The lower circuit of a chiller's condenser ends close above the floor pan, and its liquid refrigerant, at up to 38 bar and roughly 48 °C, has to reach a collecting tee that lies a little higher and further back. In mm, with x rearward from the cabinet's front edge, y to the left from the centre plane and z from the floor, the circuit's belled end opens to the left at (34, 199, 97.4), 9.6 in bore and 6 deep, and the tee's socket opens forward at (148, 224, 116), 9.6 in bore and 8 deep. The room between is narrow, since return bends stand out to y 217.5, rivet tails reach in to y 234.3 at x 52, and the pan's floor is at z 80; the yearly need is 1,500.

This pipe threads a gap of 16.8 between return bends and rivet tails. A 9.52 tube centred on y 224 leaves 1.8 on the coil's side and 5.5 at the rivets, and it is already in line with the tee.

I bend it from one copper tube and braze both ends. A square bend turns it rearward beside the coil. It then runs level at z 97.4, and a pair of opposite bends of 35° lifts it by 18.6 to the tee's axis. A single slanting run would be shorter, but it would meet the socket at an angle. As it is, the last 16 are straight, and 8 of them sit in the tee.

All three bends have a radius of 16. The first starts 9 outside the coil's mouth, so the tube goes in straight.

At 38 bar the 0.75 wall carries 3.8 × 8.02 / (2 × 0.75) = 20 MPa, within what annealed copper bears.

CAD program (build123d, mm):

```python
"""Lower outlet leg."""

import math
from build123d import *

FORE = (-1, 0, 0)
CUT = Mode.SUBTRACT
TUBE_D = 9.52
TUBE_WALL = 0.75
TUBE_PITCH = 25.4
ROW_PITCH = TUBE_PITCH * math.cos(math.radians(30))
COIL_X = 4
COIL_Z = 91
TUBE_END = 199
BELL_DEPTH = 6
FIN_EDGE = 8
LOW_RUN = 116
TEE_SEAT = 9
LIQUID_Y = 224


def piped(points, d, wall, r):
    """A tube along a line of points, with bends of radius r."""
    with BuildLine() as path:
        FilletPolyline(*points, radius=r) if len(points) > 2 else Line(*points)
    with BuildSketch(Plane(points[0], z_dir=Vector(points[1]) - Vector(points[0]))) as section:
        Circle(d / 2)
        if wall:
            Circle(d / 2 - wall, mode=CUT)
    sweep(section.sketch, path.wire())


def shifted(point, x=0, y=0, z=0):
    return (point[0] + x, point[1] + y, point[2] + z)


def tube_at(row, k, y=0):
    return (COIL_X + FIN_EDGE + row * ROW_PITCH, y, COIL_Z + (k + 0.75 - row % 2 / 2) * TUBE_PITCH)


LOWER_CIRCUIT = [(3, 7), *[(row, k) for k in range(6, -1, -1) for row in (4, 3)], *[(2, k) for k in range(6)], (1, 6), (2, 6), (2, 7), (1, 7), (0, 6),
                 *[(row, k) for k in range(5, -1, -1) for row in (0, 1)]]


def in_tee(at, way):
    """Where the tube ends that leaves a tee that way."""
    return tuple(Vector(at) + Vector(way) * TEE_SEAT)


COIL_OUT = (165, LIQUID_Y, LOW_RUN)


def coil_leg(tube, y, *points):
    return ([tube_at(*tube, TUBE_END - BELL_DEPTH), tube_at(*tube, y), *points], TUBE_D, TUBE_WALL, 16)


LOWER_OUTLET = coil_leg(LOWER_CIRCUIT[-1], LIQUID_Y, shifted(tube_at(*LOWER_CIRCUIT[-1], LIQUID_Y), x=74), shifted(COIL_OUT, x=-30), in_tee(COIL_OUT, FORE))
line = LOWER_OUTLET

with BuildPart() as tube:
    piped(*line)

result = tube.part
```
